We need 320 fixed axles a year for the road rollers and idlers of a tracked sewer robot, one pattern for both. Measured outward from the chassis plate's face, the wheel's two 15 x 32 x 9 mm bearings sit at 35 to 44 and 64 to 73 mm, with a 15 mm shaft seal outside each; the chassis plate is 8 mm thick with a 12 mm hole or slot, and a track plate with a 9 mm hole or slot stands at 108 mm. The worst case is the idler: the belt pulls it with 2,900 N, shared by its bearings, and two jack screws push back on the axle at 13 and 95 mm, all of it under 20 m of gritty water.

Grit under the seal lips decides the material: 420 stainless, hardened where seals and bearings sit, and ground to 14.98 mm. The outer rings turn, so the inner rings can be a sliding fit.

The idler sets the strength. Each jack carries 1,450 N at 26.5 mm from the nearer bearing's middle, which makes 38 N m. On a 15 mm shaft that is about 116 MPa, so the bearings' own bore is enough and no step is needed between them.

Two grooves, 14.3 mm across, take circlips just outside the bearings and fix the wheel sideways. An 11.8 mm spigot, 8 mm long, drops into the chassis hole, and also slides in the idler's slot. The other end is flat against the track plate, with a blind M8 thread for one screw. Loosening that screw frees the idler for tensioning. The axle is turned against a centre, with stock left for grinding.

The model, in OpenSCAD:

```openscad
// Axle.

$fn = 96;
eps = 0.01;

ROLLER_W = 56;
AXLE_D = 15;
AXLE_SPIGOT = 12;
PLATE_X = 176;
SIDE_X = 60;
SIDE_T = 8;
TRACK_GAP = PLATE_X - SIDE_X - SIDE_T;
ROLLER_IN = (TRACK_GAP - ROLLER_W) / 2;
WHEEL_BEARING = [15, 32, 9];
WHEEL_SEAT = 18;
AXLE_GROOVE = [14.3, 1.1];  // root diameter, width

POST_THREAD = [8, 1.25];  // diameter, pitch
POST_DEPTH = 17;

WHEEL_BEARING_ZS = [ROLLER_IN + WHEEL_SEAT - WHEEL_BEARING[2], ROLLER_IN + ROLLER_W - WHEEL_SEAT];
AXLE_CLIP_ZS = [
    WHEEL_BEARING_ZS[0] - 0.05 - AXLE_GROOVE[1],
    WHEEL_BEARING_ZS[1] + WHEEL_BEARING[2] + 0.05
];
AXLE_R = AXLE_D / 2 - 0.01;  // g6, as the outer rings turn

function core_d(d, pitch) = round((d - pitch + 0.01) * 10) / 10;

// A blind tapped hole, down from the origin. It ends in the drill's point, three pitches past its thread.
module tapped(thread, depth) {
    d = thread[0];
    pitch = thread[1];
    r = core_d(d, pitch) / 2;
    end = depth + 3 * pitch;
    rotate_extrude()
        polygon([
            [0, eps], [d / 2, eps], [d / 2, -depth],
            [r, -depth], [r, -end], [0, -end - 0.6 * r]
        ]);
}

module axle_section() {
    r = AXLE_R;
    spigot = AXLE_SPIGOT / 2 - 0.1;
    root = AXLE_GROOVE[0] / 2;
    width = AXLE_GROOVE[1];
    spigot_chamfer = 0.8;
    shoulder_chamfer = 0.5;
    end_chamfer = 0.8;

    grooves = [
        for (z = AXLE_CLIP_ZS)
            each [[r, z], [root, z], [root, z + width], [r, z + width]]
    ];

    polygon(concat(
        [
            [0, -SIDE_T],
            [spigot - spigot_chamfer, -SIDE_T],
            [spigot, -SIDE_T + spigot_chamfer],
            [spigot, 0],
            [r - shoulder_chamfer, 0],
            [r, shoulder_chamfer]
        ],
        grooves,
        [
            [r, TRACK_GAP - end_chamfer],
            [r - end_chamfer, TRACK_GAP],
            [0, TRACK_GAP]
        ]
    ));
}

difference() {
    rotate_extrude() axle_section();
    translate([0, 0, TRACK_GAP]) tapped(POST_THREAD, POST_DEPTH);
}
```
